Each wheel shaft of a small vehicle needs two distance pieces, 320 a year in all. One keeps the inner rings of two 6205 bearings apart; the other stands between the inboard ring and a chain sprocket.

- Shaft: 25 mm.
- Both gaps: 20 mm.
- The inner rings' faces end at 33.6 mm diameter; beyond that nothing may touch the bearing.
- The piece by the sprocket turns inside a 40 mm hole.
- An M8 end bolt clamps the whole stack with up to 16 kN.
- The pieces turn with the shaft, in damp air.

With both gaps at 20 mm, one plain sleeve serves both places. It is turned from S235 and zinc-plated against the damp.

The 32 mm outside stays 0.8 mm a side within the inner ring's face and leaves 4 mm all round in the 40 mm hole. The 25.2 mm bore slides freely over the shaft, because the end faces, not the bore, do the work.

Chamfers of 0.3 mm keep burrs off the bearing faces. They leave about 250 mm² at each end. The bearing's inner ring has a corner of 1 to 1.5 mm at its own bore, so it may touch only about 160 mm² of that, and 16 kN then gives 100 MPa, well under the steel's 235 MPa yield.

The model, in OpenSCAD:

```openscad
// Bearing spacer.

$fn = 96;

SHAFT_D = 25;
SPACER_L = 20;

bore_r = SHAFT_D / 2 + 0.1;
outer_r = 16;
chamfer = 0.3;

// Half section of (radius, z), revolved about Z.
rotate_extrude()
    polygon([
        [bore_r + chamfer, 0],
        [outer_r - chamfer, 0],
        [outer_r, chamfer],
        [outer_r, SPACER_L - chamfer],
        [outer_r - chamfer, SPACER_L],
        [bore_r + chamfer, SPACER_L],
        [bore_r, SPACER_L - chamfer],
        [bore_r, chamfer]
    ]);
```
